Spray can enter a drone's arm at its open outer end and run along inside to the back of a power plug. Something has to close the tube just outboard of that plug and let the wires through.

What it must suit:
- tube bore 50.8 mm, thin-walled aluminium, so no hard wedging;
- three wires side by side on one diameter: 3.5 mm at 6.5 mm either side of the axis, and 2 mm on the axis;
- wires are sealed in place with sealant at assembly;
- constant vibration, sun-heated metal, frost;
- pushed in by hand, held without fasteners.

Six go into each aircraft, 1,200 a year.

A soft plug that holds by its own squeeze needs no fastener and spares the thin tube. EPDM stays elastic in heat, frost and water, and the shape is simple to mould.

The outside is 51.4 mm for a bore of 50.8, so the rubber is pressed in by 0.3 mm all round. A solid disc would be stiff and heavy, so the bung is a cup: a rim 7 mm long and 1.5 mm thick, which gives under the squeeze, and a web of 1.5 mm across one end. The rim's length keeps it from tipping in the tube. An R1 fillet joins rim and web inside.

Three holes in the web have the wires' own diameters. The sealant then has only a hairline to fill. The mould parts at the rim, so no flash lies on the band that seals.

The part in OpenSCAD (millimetres):

```openscad
// Tube bung. Keeps spray off the back of the arm's plug; the three leads are set in it with sealant.

$fn = 96;
eps = 0.01;

WIRE_Y = 6.5;
TUBE_D = 52;
TUBE_WALL = 0.6;
BUNG_L = 7;
BUNG_WALL = 1.5;
BUNG_GRIP = 0.6;
POWER_WIRE_D = 3.5;
SIGNAL_WIRE_D = 2;
ARM_WIRES = [[WIRE_Y, POWER_WIRE_D], [-WIRE_Y, POWER_WIRE_D], [0, SIGNAL_WIRE_D]];
BUNG_D = TUBE_D - 2 * TUBE_WALL + BUNG_GRIP;
FILLET_R = 1;

// Hollow of the bung, open at the bottom and rounded at its closed end
module hollow(r, h, fillet_r) {
    rotate_extrude()
        hull() {
            translate([0, -eps]) square([r, h - fillet_r + eps]);
            square([r - fillet_r, h]);
            translate([r - fillet_r, h - fillet_r]) circle(fillet_r);
        }
}

module bung() {
    difference() {
        cylinder(d = BUNG_D, h = BUNG_L);
        hollow(BUNG_D / 2 - BUNG_WALL, BUNG_L - BUNG_WALL, FILLET_R);
        for (wire = ARM_WIRES)
            translate([0, wire[0], -eps])
                cylinder(d = wire[1], h = BUNG_L + 2 * eps);
    }
}

bung();
```
